On top of a battery box, the power terminals and data sockets sit in a sunken well. We need 2,000 wells a year, for indoor use. Positions are from the well's middle; heights are from the box's top face.

- The box top is 1.2 mm sheet with an opening of 308 x 71. The well sits beneath it.
- Two insulated terminals stand at ±115. Each has a 19.6 mm barrel with a 0.8 mm root radius, and a flange held from above by four M3 screws on a 24 mm square. Their nuts take 8 N m.
- The terminals' lower contacts lie 10 mm under the floor's upper face and must meet bars 44.6 below the top. Their caps rise 31 above the floor.
- A circuit board hangs 16 below the floor's upper face on six M3 standoffs, at 0 and ±65, ±22 across. Its jacks, 15.5 x 16.5, are at -45, -23, -1 and 21. An address switch at 46, two 3 mm lamps at 42 and 50, 11 toward the front, and a buzzer at 53, 19 toward the rear, also need openings.

The bars fix the floor: its upper face must lie 34.6 mm below the box top. The caps then end 3.6 mm below the top, out of the way of knocks.

I fold the well from 1.2 mm DC01, cut by laser, with four walls. Its inside matches the 308 x 71 opening and its rim meets the underside of the box top, so one weld along the opening's edge joins them and can be ground flush.

Tightening a terminal nut puts 8 N m on four screws 17 mm from the axis, or 118 N each. Clinch nuts in 4.2 mm holes take that, and the screws go in from above. The terminal holes are 21.4 mm, which clears the root radius of the barrel by 0.1 mm all round.

Each jack has 0.5 mm of play on every side. The switch gets a window of 12.3 x 8, the lamps 4 mm holes, and the buzzer seven holes of 2.5 mm.

CAD program (FreeCAD, mm):

```python
"""Terminal well. Origin: the middle of its floor's underside, 35.8 below the box's top face; y points to the rear.

HEIGHT, ROOF_Z and WELL_Z count from the box's bottom, WELL_X, MINUS_X and PLUS_X from its middle."""

import math

import FreeCAD as App
import Part
from FreeCAD import Vector

THIN = 1.2
CLINCH = {3: (4.2, 6.3, 1.5), 4: (5.4, 7.9, 2), 5: (6.4, 8.7, 2), 6: (8.7, 11, 4)}  # hole, body across, body high
HEIGHT = 720
COAT_GAP = 0.4  # from HEIGHT down to the box's top face
CORNER_GAP = 0.2  # between the walls at each corner; the welds that close it aren't drawn
ROOF_Z = HEIGHT - COAT_GAP - THIN
WELL_X = -75
WELL_L = 308
WELL_W = 71
WELL_Z = 685  # its floor
MINUS_X, PLUS_X = WELL_X - 115, WELL_X + 115
TERMINAL_HOLES = 24
TERMINAL_D = 19.6
TERMINAL_ROOT = 0.8
PORT_HOLES = [(x, y) for x in (-65, 0, 65) for y in (-22, 22)]
JACK, JACK_XS = (15.5, 16.5, 16.5), [-45 + 22 * k for k in range(4)]  # CAN, RS485, link in, link out
DIP, DIP_X = (12.3, 9.8, 6), 46
LAMPS = [(DIP_X - 4, -11), (DIP_X + 4, -11)]
LAMP_D = 3
BUZZER_AT, SOUND_HOLE, SOUND_RING = (53, 19), 2.5, 4
SIDES = (-1, 1)


def grid(dx, dy):
    """The four corners of a hole pattern about its middle."""
    return [(i * dx / 2, j * dy / 2) for i in SIDES for j in SIDES]


def bent_line(x, z, top, radius):
    """The edges of a U in the XZ plane, from -x to x, with rounded corners at its foot."""
    k = radius * (1 - math.sqrt(0.5))
    a, b = Vector(-x, 0, top), Vector(-x, 0, z + radius)
    c, d = Vector(-x + radius, 0, z), Vector(x - radius, 0, z)
    e, f = Vector(x, 0, z + radius), Vector(x, 0, top)
    return [
        Part.LineSegment(a, b).toShape(),
        Part.Arc(b, Vector(-x + k, 0, z + k), c).toShape(),
        Part.LineSegment(c, d).toShape(),
        Part.Arc(d, Vector(x - k, 0, z + k), e).toShape(),
        Part.LineSegment(e, f).toShape(),
    ]


def channel(width, height, t):
    """The section of a U that stands on its web; sizes are outside."""
    outer = bent_line(width / 2, 0, height, 2 * t)
    inner = bent_line(width / 2 - t, t, height, t)
    left, right = [
        Part.LineSegment(Vector(i * width / 2, 0, height), Vector(i * (width / 2 - t), 0, height)).toShape()
        for i in SIDES
    ]
    return Part.Face(Part.Wire([*outer, right, *reversed(inner), left]))


def centred_box(length, width, height, x=0, y=0, z=0):
    """A box that stands on z, with its middle at x, y."""
    return Part.makeBox(length, width, height, Vector(x - length / 2, y - width / 2, z))


def folded_box(length, width, height, t):
    """An open box of four flanges on z = 0; the long walls cover the ends of the short ones."""
    along_x, along_y = length / 2 - 2 * t, width / 2 - 2 * t
    long_section = channel(width, height, t).rotated(Vector(0, 0, 0), Vector(0, 0, 1), 90)
    parts = [
        long_section.translated(Vector(-along_x, 0, 0)).extrude(Vector(2 * along_x, 0, 0)),
        channel(length, height, t).translated(Vector(0, -along_y, 0)).extrude(Vector(0, 2 * along_y, 0)),
    ]
    for i in SIDES:
        parts.append(centred_box(length, t, height - 2 * t, y=i * (width - t) / 2, z=2 * t))
        parts.append(centred_box(t, width - 2 * (t + CORNER_GAP), height - 2 * t, x=i * (length - t) / 2, z=2 * t))
    return parts[0].multiFuse(parts[1:]).removeSplitter()


def round_hole(x, y, radius):
    """The cutter of a round hole in the floor."""
    return Part.makeCylinder(radius, THIN, Vector(x, y, 0))


def rounded_hole(x, y, length, width, radius):
    """The cutter of a rectangular hole in the floor, with rounded corners."""
    box = centred_box(length, width, THIN, x, y)
    return box.makeFillet(radius, [e for e in box.Edges if e.BoundBox.ZLength > THIN / 2])


well = folded_box(WELL_L + 2 * THIN, WELL_W + 2 * THIN, ROOF_Z - WELL_Z + THIN, THIN)

holes = []
for x in (MINUS_X - WELL_X, PLUS_X - WELL_X):
    holes.append(round_hole(x, 0, TERMINAL_D / 2 + TERMINAL_ROOT + 0.1))
    for dx, dy in grid(TERMINAL_HOLES, TERMINAL_HOLES):
        holes.append(round_hole(x + dx, dy, CLINCH[3][0] / 2))
for x, y in PORT_HOLES:
    holes.append(round_hole(x, y, CLINCH[3][0] / 2))
for x in JACK_XS:
    holes.append(rounded_hole(x, 0, JACK[0] + 1, JACK[1] + 1, 0.6))
holes.append(rounded_hole(DIP_X, 0, DIP[0], 8, 0.6))
for x, y in LAMPS:
    holes.append(round_hole(x, y, LAMP_D / 2 + 0.5))
x, y = BUZZER_AT
holes.append(round_hole(x, y, SOUND_HOLE / 2))
for k in range(6):
    angle = math.radians(60 * k)
    holes.append(round_hole(x + SOUND_RING * math.cos(angle), y + SOUND_RING * math.sin(angle), SOUND_HOLE / 2))

result = well.cut(holes).removeSplitter()
Part.show(result)
```
